Design the piece that carries a joint's angle magnet on the tip of a thin rod. The rod turns with the joint, inside a hollow motor shaft that spins at up to 3,900 rpm. Heights are from the shaft's end, in mm.

- Rod: 3 mm across, its tip at +0.2.
- Shaft bore round the rod: 6.99. A small ball bearing in it ends at −3.5.
- Magnet: a disc 6 across and 2.5 thick, magnetised across, on the rod's axis.
- The sensor board's face is at +5.5 and wants the magnet's face 2 mm away.
- The piece must not disturb the magnet's field or touch the shaft.
- Load: its own weight only. Temperature: −40 to 70 °C.
- Needed: 100 a year.

The magnet has to stand outside the shaft, near the sensor, but the rod's tip is only 0.2 clear of it, so the holder has a stem inside the shaft and a head outside it. It is turned from 7075, which is non-magnetic.

The stem is 5 mm across, which leaves 1 mm all round in the spinning bore. It grips 3 mm of the rod in a 3.03 mm hole, with glue, and stops 0.7 short of the bearing. The 8 mm head begins 0.5 beyond the shaft's end.

The magnet is glued into a seat 6.05 across and 1.5 deep, so 1 mm of it stands proud and its face comes to +3.5, as the sensor wants. A web of 0.8 mm separates the two holes and gives both rod and magnet a floor to seat on.

CAD program (CadQuery, mm):

```python
"""Magnet holder. z runs along the rod toward the sensor; the shaft's end, from which the brief measures, is at z = 84."""

import cadquery as cq

SHAFT_TOP = 84
ROD_HOLE = 3.03
ROD_Z = 11.2
ROD_L = 73
MAGNET_Z = 85
MAGNET_SEAT = (6.05, 1.5)
HOLDER_GRIP = 3
HOLDER_Z = (ROD_Z + ROD_L - HOLDER_GRIP, SHAFT_TOP + 0.5, MAGNET_Z + MAGNET_SEAT[1])
HOLDER_R = (2.5, 4)
CHAMFER = 0.3

neck = (
    cq.Workplane("XY", origin=(0, 0, HOLDER_Z[0]))
    .circle(HOLDER_R[0])
    .extrude(HOLDER_Z[1] - HOLDER_Z[0])
    .faces("<Z")
    .edges()
    .chamfer(CHAMFER)
)
head = (
    cq.Workplane("XY", origin=(0, 0, HOLDER_Z[1]))
    .circle(HOLDER_R[1])
    .extrude(HOLDER_Z[2] - HOLDER_Z[1])
    .edges("%CIRCLE")
    .chamfer(CHAMFER)
)

result = (
    neck.union(head)
    .faces("<Z")
    .workplane(origin=(0, 0, 0))
    .hole(ROD_HOLE, HOLDER_GRIP)
    .faces(">Z")
    .workplane(origin=(0, 0, 0))
    .hole(*MAGNET_SEAT)
)
```
